A paint canister stands in a sheet tray inside a robot, and this is the tray's right wall. Take distances back from the tray's front wall and up from its underside. The tray's rear wall rises from 401 back at the floor to 386 back at 90 up, then slopes out to a lip at 421 back, 144.5 up. A foam seal under the robot's deck needs the top edge at 231 up as far as 266 back, falling to 155 at the lip. Three 8 mm hoses pass at 366 back and 32.5, 56.5 and 80.5 up, in grommets for 14 mm holes in 1.5 mm sheet. A valve's handle is turned through a 44 mm opening at 368 back, 138.5 up; its M5 studs sit 30 forward and 30 back of that, both 11 higher. The canister slides past the inside. Spilt paint and rain collect here. 300 a year.

The wall closes the tray against rain and spills, so it is welded in along the floor, front and rear. 5052-H32 sheet welds well and resists water; the coating goes on with the whole tray.

The grommets fix the thickness at 1.5 mm, which is enough once three edges are welded. The outline follows the tray's profile, and its upper edge runs parallel to the deck so that the seal is squeezed evenly.

Everything else is holes, and the laser cuts them with the outline: three of 14 mm for the hoses, one above the other, and 44 mm for the valve's handle. The two 5 mm holes take studs pressed in before welding. With studs, nothing has to be held from inside the tray when the valve is fitted, and no nut stands in the canister's way.

The model, in FreeCAD:

```python
"""Valve side, drawn flat: x points forward, y up and z out of the tray.

The origin is the robot's: the tray's front wall is at x = -240, its underside at y = 209.5.
"""

import math
import FreeCAD as App
import Part
from FreeCAD import Vector


def sin(degrees):
    return math.sin(math.radians(degrees))


def cos(degrees):
    return math.cos(math.radians(degrees))


SIDES = (1, -1)
X, Y, Z = Vector(1, 0, 0), Vector(0, 1, 0), Vector(0, 0, 1)
TUBE = 30
FRAME_Z = 193
FRAME_TOP = FRAME_Z + TUBE / 2
SHEET_T = 1.5
FLOOR_TOP = FRAME_TOP + SHEET_T
SHELL_WALL = 3.5
DECK_Z = 448
END_LEAN = 9
TAIL_TOP = (208, -666, 366)
HUMP = (124, -507, DECK_Z)
HUMP_FOOT = (168, -666, 370)
LAMP_Z = 277
LAMP_DEPTH = 44
LAMP_TRAY_T = 2
DECK_UNDER = DECK_Z - SHELL_WALL
TRAY_FRONT = -240
TRAY_LIP = (-661, 354)
TRAY_KNEE = 300
TRAY_HOSES = [(-606, z) for z in (242, 266, 290)]  # suction, flush, return
SEAL_H = 5
SEAL_SQUEEZE = 1.3
FLUSH_AT = (-608, 348)
FLUSH_HOLE = 44
FLUSH_SCREWS = [(s * 30, 11) for s in SIDES]


def slab(points, start, end, radius=0):
    """An outline extruded from start to end along z."""
    corners = [Vector(x, y, start) for x, y in points]
    face = Part.Face(Part.makePolygon(corners + corners[:1]))
    solid = face.extrude(Vector(0, 0, end - start))
    if radius:
        upright = [e for e in solid.Edges if e.BoundBox.ZLength > (end - start) / 2]
        solid = solid.makeFillet(radius, upright)
    return solid


def facet(a, b, c, inside=(0, -200, 200)):
    """The plane through three corners, facing out, as its origin and normal."""
    a, b, c = Vector(*a), Vector(*b), Vector(*c)
    normal = (b - a).cross(c - a).normalize()
    return a, normal if normal.dot(a - Vector(*inside)) > 0 else normal * -1


def offset(plane, distance):
    origin, normal = plane
    return origin + normal * distance, normal


def on(plane, x=None, y=None, z=None):
    """The point of a facet that has the two given coordinates."""
    origin, normal = plane
    point = Vector(x or 0, y or 0, z or 0)
    free = X if x is None else Y if y is None else Z
    return point + free * ((origin - point).dot(normal) / free.dot(normal))


def mirrored(v, side=-1):
    x, y, z = v
    return side * x, y, z


TAIL = (Vector(0, *TAIL_TOP[1:]), Vector(0, -cos(END_LEAN), sin(END_LEAN)))
TAIL_SLOPE = facet(HUMP, mirrored(HUMP), HUMP_FOOT)
LAMP_PLANE = (on(TAIL, x=0, z=LAMP_Z), TAIL[1])
TRAY_BACK = offset(LAMP_PLANE, -SHELL_WALL - LAMP_DEPTH - LAMP_TRAY_T)  # the tray's rear wall carries the lamp
TRAY_TOP = DECK_UNDER - SEAL_H + SEAL_SQUEEZE  # the shell squeezes the seal on the walls' top edge
TAIL_UNDER = offset(TAIL_SLOPE, -SHELL_WALL)


def tray_back(z):
    return on(TRAY_BACK, x=0, z=z).y, z


def tray_top(rear):
    """The side walls' top edge, from the front to a place under the tail."""
    knee = on(TAIL_UNDER, x=0, z=DECK_UNDER).y
    return [(TRAY_FRONT, TRAY_TOP), (knee, TRAY_TOP), (rear, on(TAIL_UNDER, x=0, y=rear).z + TRAY_TOP - DECK_UNDER)]


def make_tray_side():
    lip_y, lip_z = TRAY_LIP
    return slab([tray_back(FLOOR_TOP), (TRAY_FRONT, FLOOR_TOP), *tray_top(lip_y), (lip_y, lip_z - 3), tray_back(TRAY_KNEE)], 0, SHEET_T, 2)


y, z = FLUSH_AT
part = make_tray_side()
for d, places in ((14, TRAY_HOSES), (FLUSH_HOLE, [FLUSH_AT]), (5, [(y + u, z + v) for u, v in FLUSH_SCREWS])):
    for u, v in places:
        part = part.cut(Part.makeCylinder(d / 2, SHEET_T + 2, Vector(u, v, -1)))

result = part
Part.show(result)
```
